- Inside a hollow robot joint, this piece leads a 6.5 mm bundle of wires along the axis and keeps it off the motor shaft. It turns with the joint's output, and drives the output encoder.
- Heights are along the axis, from the outer face of the output flange.
- Output flange: a 17 mm H7 bore from 0 to 8.5 mm, which must hold the piece for good.
- Motor shaft: a 22 mm bore from 9.5 to 128.5 mm, turning at up to about 2,000 rpm.
- Encoder ring: 17 mm bore, its foot at 136.1 mm. An M2 set screw at 140.3 mm holds it and fixes its angle.
- Ball bearing: 17 mm bore, from 142.3 to 146.3 mm.
- The wires twist by up to a turn each way.
- Yearly need: 80.

The wires must never touch a shaft that spins a hundred times faster than the joint. A 20 mm body leaves 1 mm of air all round in the 22 mm bore, and a 14 mm bore gives the 6.5 mm bundle room to twist. The mouths are chamfered to spare the insulation.

I start from drawn 6061 tube and turn down both ends, so each step becomes a stop. The lower seat is 0.03 mm over 17 mm and is pressed in up to its shoulder. The upper shoulder, at 136.1 mm, carries the encoder ring. Above it the journal is 0.01 mm under 17 mm, so ring and bearing slide on and come off again for service.

The set screw bears on a milled flat, 0.3 mm deep and 3 mm long. It fixes the ring's angle and keeps the screw's burr below the journal's surface.

CAD program (CadQuery, mm):

```python
"""Large wire tube. Turns with the output and shields the wires from the motor shaft; the flat clocks the encoder ring.
Z0 lies 97 above the output flange's outer face, from which the brief's heights count."""

import cadquery as cq

SEAM = 1  # running gap between a housing and the next port
PILOT = 1.5
BEARING_GRIP = 0.005
CAM_GRIP = 0.016
FLOAT = 1
BRAKE_STROKE = 2.5
BRAKE_GAP = 0.3
CLUTCH_RING = 2
RING_T = 3
RING_FLAT = 0.3
RING_FLAT_W = 3
HEAD_T = 2.5
BOARD_T = 1.6
STEADY_W = 4
STEADY_RIM = 0.8
BOARD_POST = 12
PLATE_POST = 10


class Joint:
    """The sizes of one joint module. Z runs from the output to the cap, X out of the side port."""

    def __init__(self, out, band, spline_t, ring_t, brim_t, stack_l, winding, bearing, seal, tube, tube_body, tube_bore, disc_fitted):
        self.bearing = bearing
        self.tube = tube
        self.tube_body = tube_body
        self.tube_bore = tube_bore
        self.shoulder = -out - SEAM
        self.spigot_end = self.shoulder - band + 1
        self.face = -out + 2.5  # of the circular spline
        self.seat = self.face + spline_t + ring_t + brim_t
        self.partition = self.seat + 1 + seal[2]
        self.stack = self.partition + 2 + winding
        self.can = self.stack + stack_l + winding + 2
        self.race = self.can - PILOT + bearing[2]  # top of the rear bearing
        self.clutch = self.race + CLUTCH_RING + disc_fitted  # where the two disc springs meet
        self.star = self.clutch + disc_fitted
        self.top = self.star - BRAKE_STROKE - BRAKE_GAP  # of the rear flange
        self.board = self.top + BOARD_POST
        self.output_ring = self.board + BOARD_T + HEAD_T + 0.5
        self.plate = self.board + BOARD_T + PLATE_POST


LARGE = Joint(out=83, band=14, spline_t=15, ring_t=23.5, brim_t=3.5,
              stack_l=28, winding=6, bearing=(30, 42, 7), seal=(32, 45, 7),
              tube=17, tube_body=20, tube_bore=14, disc_fitted=2.15)


def eased(corners):
    """The outline through corners (u, v) or (u, v, chamfer)."""
    points = []
    for before, corner, after in zip(corners[-1:] + corners, corners, corners[1:] + corners[:1]):
        here = cq.Vector(corner[:2])
        cuts = [here + (cq.Vector(other[:2]) - here).normalized() * corner[2] for other in (before, after)] if corner[2:] else [here]
        points += [(p.x, p.y) for p in cuts]
    return points


def wire_tube_section(j):
    """Pressed into the output flange (H7/s6) up to one shoulder; the output encoder's ring stands on the other, under the bearing."""
    bore, seat, body, journal = j.tube_bore / 2, j.tube / 2 + CAM_GRIP, j.tube_body / 2, j.tube / 2 - BEARING_GRIP
    back, end = j.face - j.bearing[2] - FLOAT, j.plate + STEADY_W - STEADY_RIM
    return [(bore, j.spigot_end, 0.4), (seat, j.spigot_end, 0.3), (seat, back), (body, back), (body, j.output_ring), (journal, j.output_ring), (journal, end, 0.3), (bore, end, 0.4)]


def ring_screw(j, out=0):
    """The outer end of the set screw that bears on the wire tube's flat."""
    origin = (j.tube / 2 - RING_FLAT + 4 + out, 0, j.output_ring + RING_T + 1.2)
    return cq.Plane(origin=origin, xDir=(0, 0, -1), normal=(1, 0, 0))


j = LARGE

flat = cq.Workplane(ring_screw(j, -4)).box(RING_FLAT_W, j.tube, 1, centered=(True, True, False))

tube = (
    cq.Workplane("XZ")
    .polyline(eased(wire_tube_section(j)))
    .close()
    .revolve(360, (0, 0), (0, 1))
    .cut(flat)
)

result = tube
```
